The lid of a vacuum concentrator needs a link that brakes it at any angle and stops it upright. One end turns on an 8 mm pin in the lid. The other end is guided by a fixed 8 mm pin under the deck.

Taking the lid's pin as datum, the fixed pin is 26 mm away when the lid is shut and 106.2 mm when it stands upright, where it must stop. Nylon washers, 14 mm across, press on both faces round the fixed pin with about 170 N and must slide smoothly. The link passes a slot in the deck 5 mm wide and 34 mm long.

A careless 80 N at the lid's front edge acts 318 mm from the hinge; the link then pulls on a 35 mm lever. Expect damp air and ethanol vapour. Make 400 a year.

A flat bar with a long slot gives the washers two parallel faces to brake on, and the slot's end is the stop. It is laser cut from 2 mm stainless sheet and tumbled. The faces stay bare, so no coating wears off under the washers.

The slot is 8.2 mm wide for the 8 mm pin. Its near end is centred 20 mm from the lid's pin, so the shut position at 26 mm never touches its end. The far end is placed so that the pin lands on it at 106.2 mm.

The bar is 16 mm wide, a little more than the washers, and leaves 3.9 mm of metal on each side of the slot. The push on the lid becomes 80 x 318 / 35 = 727 N. On 2 x 3.9 x 2 = 15.6 mm² that is 47 MPa, well under the steel's yield. The pivot hole has the same section.

The model, in FreeCAD:

```python
"""Stay. Slotted bar, origin at its pivot; the slot's end stops the lid."""

import math
import FreeCAD as App
import Part
from FreeCAD import Vector

HEIGHT = 310
SHEET = 1.5
HEAVY = 2
DECK = 286
UNDER_DECK = DECK - SHEET
HINGE_Y = 380
HINGE_Z = 289.5
STAY_Y = 318
STAY_W = 16
PIVOT_DROP = 10
GUIDE_DROP = 12
STAY_PIN = 8
PIVOT_Z, GUIDE_Z = HEIGHT - SHEET - PIVOT_DROP, UNDER_DECK - GUIDE_DROP
STAY_REACH = math.hypot(HINGE_Y + PIVOT_Z - HINGE_Z - STAY_Y, HINGE_Z + HINGE_Y - STAY_Y - GUIDE_Z)  # pivot to guide, lid upright


def slot(top, bottom, width):
    """Upright slot along y, HEAVY thick, its end arcs centred at top and bottom."""
    r = width / 2
    a, b = Vector(r, top, 0), Vector(-r, top, 0)
    c, d = Vector(-r, bottom, 0), Vector(r, bottom, 0)
    wire = Part.Wire([
        Part.Arc(a, Vector(0, top + r, 0), b).toShape(),
        Part.LineSegment(b, c).toShape(),
        Part.Arc(c, Vector(0, bottom - r, 0), d).toShape(),
        Part.LineSegment(d, a).toShape(),
    ])
    return Part.Face(wire).extrude(Vector(0, 0, HEAVY))


stay = slot(0, -STAY_REACH, STAY_W)
stay = stay.cut(Part.makeCylinder(STAY_PIN / 2 + 0.1, HEAVY))
stay = stay.cut(slot(-20, -(STAY_REACH - 0.1), STAY_PIN + 0.2))

result = stay
Part.show(result)
```
